A round glass window in a vacuum chamber's door must not touch steel at its back or rim. This part lies between the two. Heights count from the flat floor of the steel seat.

- The seat's bore is 122 mm across.
- The glass, 117 mm across, 8 mm thick and bevelled 0.5 mm, drops in from the air side.
- An O-ring of 100 mm inside diameter and 4 mm cord lies on the floor, under the glass. It must end up squeezed 25%, even if the glass varies in thickness.
- Above the glass come a 1.5 mm washer of 117 mm diameter and a threaded steel retainer. The retainer's end is at 12.5 mm with glass of nominal thickness, and must press on the washer only.
- Air pushes the glass inwards with up to 930 N.
- Conditions are 10 to 40 °C, with resin vapour.
- 100 a year.

Two jobs fit in one ring: keeping the glass off the steel, and stopping it at the right height over the O-ring. A foot 3 mm thick does the second. The glass lands on it, so the 4 mm cord is always squeezed to 3 mm, however thick the pane is.

The foot's bore is 111 mm. That leaves the O-ring room to spread and still puts a ledge 3 mm wide under the glass. With the pane's edge bevelled, 930 N on about 890 mm² is 1 MPa, which acetal bears easily. 

The pocket is 118.2 mm across, for 0.6 mm of play round the glass, and the outside is 121.4 mm, to drop into the seat.  At 11.8 mm tall the liner covers the whole rim, yet stays 0.7 mm below the retainer, which can follow a thinner pane down.

I turn it from acetal tube in one chucking, which keeps pocket and outside concentric.

The model, in FreeCAD:

```python
"""Pane liner. Keeps the glass off the steel; the glass lands on its foot, which so sets the O-ring's squeeze.

The origin is in the middle of the top face; the seat's floor is at z = -11.8.
"""

import FreeCAD as App
import Part
from FreeCAD import Vector

PANE_D = 117
PANE_PLAY = 1.2
LINER_D, LINER_LENGTH, LINER_BORE, LINER_FOOT = 121.4, 11.8, 111, 3  # the foot leaves the O-ring squeezed 25%
DOWN = Vector(0, 0, -1)

liner = Part.makeCylinder(LINER_D / 2, LINER_LENGTH, Vector(0, 0, 0), DOWN)
bore = Part.makeCylinder(LINER_BORE / 2, LINER_LENGTH + 2, Vector(0, 0, 1), DOWN)
seat = Part.makeCylinder((PANE_D + PANE_PLAY) / 2, LINER_LENGTH - LINER_FOOT + 1, Vector(0, 0, 1), DOWN)
liner = liner.cut(bore).cut(seat)

result = liner
Part.show(result)
```
